Liquid propane leaves the drier of a freezer's condensing unit under up to 30 bar, and this part must drop it to the evaporator's pressure while giving heat to the cold gas that returns. From the cabinet's centreline, front face and floor, the drier's tube takes a 2 mm line at x -99, y 542, z 177, and the evaporator's coupling takes the same at x 255, y 623, z 1978, both from the rear. The 11.1 mm return line rises at x 255, y 712, inside a foamed rear wall that spans y 685 to 744 above z 421; once foamed, nothing there can be reached. Yearly need: 3,000.

A long, narrow tube gives the pressure drop with no moving part, and lets pressures equalise when the compressor stops. Copper suits both the brazed joint at the drier and the pressed coupling at the evaporator.

The tube is 2 mm outside, to fit both joints, with a 0.8 mm bore. Its 0.6 mm wall makes it hard to kink, and 30 bar stresses it by only about 4 MPa.

It runs straight up the rear wall, touching the back of the return line. Soft solder joins the two over about 1.45 m, so cold gas cools the liquid. Below the wall it crosses at z 380 to the drier. All bends have a 25 mm radius, and the wall holds no joint.

The length comes to about 2.37 m. Bore and length together set the flow, which must be matched to the condensing unit by test. If it needs changing, another bore in the same 2 mm tube leaves the route alone.

The part in CadQuery (millimetres):

```python
"""Capillary."""

import math

import cadquery as cq

BASE_Z = 95
STOUT = 1.21
FLOOR_Z = BASE_Z + STOUT
NUT_HEAD = 0.5
UNIT_Z = FLOOR_Z + NUT_HEAD
SUCTION = 11.112
CAPILLARY = 2
CAPILLARY_BORE = 0.8
SOCKET = 12
LINE_R = 25
TUBE_PITCH = 44
COLUMNS = 4
COIL_Y = 488
COIL_Z = 1934
LINE_X = 255
CHASE_Y = 712
ELBOW_L = 53
CROSS_Z = 380
REDUCER_L = 14
TUBES = [(COIL_Y + (c - 1.5) * TUBE_PITCH, COIL_Z + (r - 1) * TUBE_PITCH) for r in (2, 1, 0) for c in range(COLUMNS)[:: 1 if r == 1 else -1]]  # in the order of flow
INLET_Y, INLET_Z = TUBES[0]
UNIT_W = 380
UNIT_D = 450
STUB_X = UNIT_W / 2 - 13
LIQUID_Z = 80
PLENUM = 100
UNIT_X, UNIT_Y = LINE_X - STUB_X, PLENUM + 4 + UNIT_D / 2  # middle of the condensing unit
STUB_Y, CAPILLARY_Y = UNIT_Y + UNIT_D / 2 - SOCKET, CHASE_Y + (SUCTION + CAPILLARY) / 2 + 0.05
INLET_JOINT = INLET_Y + ELBOW_L + REDUCER_L + 1
CAPILLARY_PATH = [(LINE_X, INLET_JOINT + 1, INLET_Z), (LINE_X, CAPILLARY_Y, INLET_Z), (LINE_X, CAPILLARY_Y, CROSS_Z),
                  *[(UNIT_X - STUB_X, y, z) for y, z in ((CAPILLARY_Y, CROSS_Z), (STUB_Y + 60, CROSS_Z), (STUB_Y + 60, UNIT_Z + LIQUID_Z), (STUB_Y, UNIT_Z + LIQUID_Z))]]
points = [cq.Vector(*p) for p in CAPILLARY_PATH]
radius = LINE_R
d = CAPILLARY
wall = (CAPILLARY - CAPILLARY_BORE) / 2

# straight runs joined by bends, every corner being square
edges = []
start = points[0]
for before, corner, after in zip(points, points[1:], points[2:]):
    u = (before - corner).normalized() * radius
    v = (after - corner).normalized() * radius
    middle = corner + (u + v) * (1 - math.sqrt(0.5))
    edges.append(cq.Edge.makeLine(start, corner + u))
    edges.append(cq.Edge.makeThreePointArc(corner + u, middle, corner + v))
    start = corner + v
edges.append(cq.Edge.makeLine(start, points[-1]))
path = cq.Wire.assembleEdges(edges)

result = (
    cq.Workplane("XZ", origin=CAPILLARY_PATH[0])
    .circle(d / 2)
    .circle(d / 2 - wall)
    .sweep(path)
)
```
